Before a servo motor's coils go in, every stator slot needs insulation between copper and steel.

Radii are from the shaft axis. A slot runs from radius 30, behind the tooth tips, to a flat floor at 44.5. It is 4.9 mm wide at the tips and 10 mm at the floor, with 2 mm corner radii. Its mouth in the bore is 2.6 mm wide. The core is 105 mm long, with sharp punched edges at both ends.

The coils are pulled in through the mouth and rub along the insulation. A separate wedge, its legs 4.5 mm deep, then closes the mouth and slides inside your part. Copper needs about 90 mm² of room. The winding runs at 325 V and may reach 150 °C; resin fills the gaps afterwards.

54,000 pieces a year.

The slot needs a thin lining that is tough enough to survive the coils. I use a 0.3 mm laminate of PET film between two aramid papers, cut on a steel-rule die and creased along the corners of the slot's floor. The flat blank needs no mould, and the creases make it stand against the walls by itself.

The section is a U that follows the floor and both flanks. It ends 0.1 mm short of the tooth tips, so the wedge's legs can lap it over almost their whole depth. That leaves no straight path from copper to tooth. About 91 mm² stays free for the coil once the wedge is in.

The liner is 111 mm long. It stands 3 mm out of the core at each end, which keeps the wires off the punched edges.

Long running at 150 °C is too hot for plain PET: it is a class B film, good for 130 °C, so it falls 20 °C short. The laminate is class F, good for 155 °C, which leaves 5 °C in hand. The wedges come off the same roll, so I ask their designer to specify the laminate too; it is also 0.3 mm thick there, so their sizes stay. The laminate's ageing in resin still has to be tested.

The model, in OpenSCAD:

```openscad
// Slot liner.

$fn = 96;

SHEET_T = 0.5;
SHEETS = 210;
STACK_L = SHEETS * SHEET_T;
SLOTS = 18;
TOOTH_W = 5.6;
SLOT_TOP = 30;
SLOT_FLOOR = 44.5;
SLOT_R = 2;
// liners and wedges are folded from one roll of aramid-PET-aramid laminate, class F
FILM_T = 0.3;
CUFF = 3;
TIP_GAP = 0.1;

function lean(height, angle) = height * tan(angle);

SLOT_FLARE = 180 / SLOTS;

// The teeth have parallel flanks, so the slots widen outward.
function slot_half_width(at, inset = 0) =
    lean(at, SLOT_FLARE) - (TOOTH_W / 2 + inset) / cos(SLOT_FLARE);

// The slot that lies along x, from top to its floor.
module slot_outline(top, inset = 0) {
    floor_x = SLOT_FLOOR - inset;
    r = SLOT_R - inset;
    start = top - 2 * SLOT_R;  // the rounding at this end is cut off square at top
    a = slot_half_width(start, inset);
    b = slot_half_width(floor_x, inset);

    intersection() {
        offset(r = r) offset(delta = -r)
            polygon([[start, -a], [floor_x, -b], [floor_x, b], [start, a]]);
        translate([top, -SLOT_FLOOR / 2])
            square(SLOT_FLOOR);
    }
}

linear_extrude(height = STACK_L + 2 * CUFF)
    difference() {
        slot_outline(SLOT_TOP + TIP_GAP);
        slot_outline(SLOT_TOP, FILM_T);
    }
```
